- Holds the screws of a small servo motor from below, so that the motor can be shifted to tighten its belt and clamped from above.
- Datum: motor axis, on the underside of the motor's mounting plate.
- Mounting plate: 5 thick, slotted for the screws with 2 of travel.
- Motor: 7 mm flange on top, four holes for M4 × 16 screws on Ø46, at 45° to the axes.
- Pulley: Ø18.5 over its flanges, with a Ø16 hub that reaches up to 1.5 below the datum. It is already on the shaft when this part is fitted.
- Posts: hexagons, 13 across flats, at (−27, 26) and (34, 0).
- Belt pull about 75 N.
- No room for a spanner underneath.
- 20 a year.

With no spanner below, loose nuts would spin. One plate with four M4 threads can't turn, because each screw holds it for the others. It slides along under the slots with the motor.

I cut it by laser from 5 mm S235. The screws pass 7 mm of flange and 5 of mounting plate, so 4 mm of their 16 stand in the plate, one diameter. In steel that clamps well enough to hold 75 N by friction.

The bore is Ø22, so the plate goes up over the fitted pulley's Ø18.5 flanges and then stands clear of its hub. The outline is a 42 mm square with corners of radius 4. That leaves 2.7 mm of metal outside each thread and still passes the nearer post. The threads are tapped in a jig, and the plate is zinc plated.

The part in CadQuery (millimetres):

```python
"""Roll nut plate. It slides under the slots, so that the roll motor is freed and clamped from above.

z = 0 is its underside; its top, at z = 5, lies on the brief's datum."""

import cadquery as cq

MOTOR_100_PCD = 46
MOTOR_PLATE_T = 5
NUT_PLATE = (42, 4, 22)
NUT_PLATE_TAP = 4

across, corner, bore = NUT_PLATE

plate = (
    cq.Workplane("XY")
    .box(across, across, MOTOR_PLATE_T, centered=(True, True, False))
    .edges("|Z")
    .fillet(corner)
    .faces(">Z")
    .workplane(origin=(0, 0, MOTOR_PLATE_T))
    .hole(bore)
    .faces(">Z")
    .workplane(origin=(0, 0, MOTOR_PLATE_T))
    .polarArray(MOTOR_100_PCD / 2, 45, 360, 4)
    .hole(NUT_PLATE_TAP)
)

result = plate
```
